A fertiliser spreader's 436 mm nylon disc is moulded round this centre piece, which fixes it to the drive shaft. Heights are above the disc's underside. The shaft is 7.98 mm thick with a flat 3.2 mm from its axis along the whole length. A nut and washer press from below at 0, and a belt pulley's face stops the piece at 24 mm. The nylon boss is 27 mm across and 10 mm high. At 17.5 mm begins a fixed cover, 1.5 mm thick with a 17 mm hole; a V-ring for a 15 mm shaft has to sit below it and wipe its underside. Torque peaks at 3.5 N m and speed is 1,300 rpm, amid corrosive granules and wash water. One goes into each of 300 machines a year.

Nylon alone would not last on this flat. Over the boss's 10 mm, 3.5 N m presses the flat's edge with about 185 MPa; over a metal hub's full 24 mm it is 77 MPa, before the nut's grip is counted. The hub also takes the nut's pull from washer to pulley, so no plastic is clamped and the joint cannot creep loose.

Stainless 303 turns well and stands fertiliser better than plain steel. The lower 13 mm is 20 mm across. The disc is moulded round it, and a groove 0.6 mm deep keeps it from sliding off; the shop knurls the band's lowest 9 mm against turning and leaves the rest smooth, so that the mould closes on it above the boss and no nylon leaks past. Above it the neck drops to 15 mm for the V-ring, which rests on the step, and passes the cover with 1 mm all round. Its top is chamfered so that the ring slides on. The D-shaped bore is broached, with 0.06 mm of play on the shaft.

The model, in build123d:

```python
"""Disc hub. The disc's underside, from which the brief's heights are measured, lies at z = 43."""

import math
from functools import cache
from build123d import *

UP = (0, 0, 1)
SEAM_W = 1.5
SEAM_DEPTH = 0.6
DISC_Z = 43
DISC_HUB_D, DISC_HUB_Z, DISC_HUB_GROOVE, V_RING_D, V_RING_Z = 20, 67, 47, 15, 56
DISC_HUB_PROFILE = [(0, DISC_Z), (DISC_HUB_D / 2, DISC_Z), (DISC_HUB_D / 2, V_RING_Z), (V_RING_D / 2, V_RING_Z), (V_RING_D / 2, DISC_HUB_Z - 1.5), (V_RING_D / 2 - 0.6, DISC_HUB_Z), (0, DISC_HUB_Z)]
SPINDLE_FLAT = 3.2


def oblong(u0, u1, v0, v1, r=0):
    return [(u0, v0, r), (u1, v0, r), (u1, v1, r), (u0, v1, r)]


def outline(points, plane=Plane.XY):
    """The face within these corners, each rounded by its radius."""
    corners = [Vector(p[0], p[1]) for p in points]
    edges, ends = [], []
    for k, (p, here) in enumerate(zip(points, corners)):
        back, on = (corners[k - 1] - here).normalized(), (corners[(k + 1) % len(corners)] - here).normalized()
        r, half = (p[2] if len(p) > 2 else 0), math.radians(back.get_angle(on)) / 2
        ends.append((here + back * r / math.tan(half), here + on * r / math.tan(half)) if r else (here, here))
        if r:
            edges.append(Edge.make_three_point_arc(ends[-1][0], here + (back + on).normalized() * (r / math.sin(half) - r), ends[-1][1]))
    edges += [Edge.make_line(a[1], b[0]) for a, b in zip(ends, ends[1:] + ends[:1]) if (a[1] - b[0]).length > 1e-6]
    face = Face(Wire.combine(edges)[0])
    return plane * (face if face.normal_at().Z > 0 else -face)


def spin(profile):
    revolve(outline(profile, Plane.XZ), Axis.Z)


def seams(d, heights):
    """Shallow grooves round a turned piece."""
    for z in heights:
        revolve(outline(oblong(d / 2 - SEAM_DEPTH, d, z, z + SEAM_W), Plane.XZ), Axis.Z, mode=Mode.SUBTRACT)


def flatted(d, flat):
    """A round hole or shaft with one flat toward +x."""
    with BuildSketch() as section:
        Circle(d / 2)
        add(outline(oblong(flat, d, -d, d)), mode=Mode.SUBTRACT)
    return section.face()


def spindle_bore():
    return flatted(8.04, SPINDLE_FLAT + 0.02)


@cache
def make_disc_hub():
    with BuildPart() as hub:
        spin(DISC_HUB_PROFILE)
        seams(DISC_HUB_D, [DISC_HUB_GROOVE])
        extrude(Pos(0, 0, DISC_Z) * spindle_bore(), DISC_HUB_Z - DISC_Z, UP, mode=Mode.SUBTRACT)
    return hub.part


result = make_disc_hub()
```
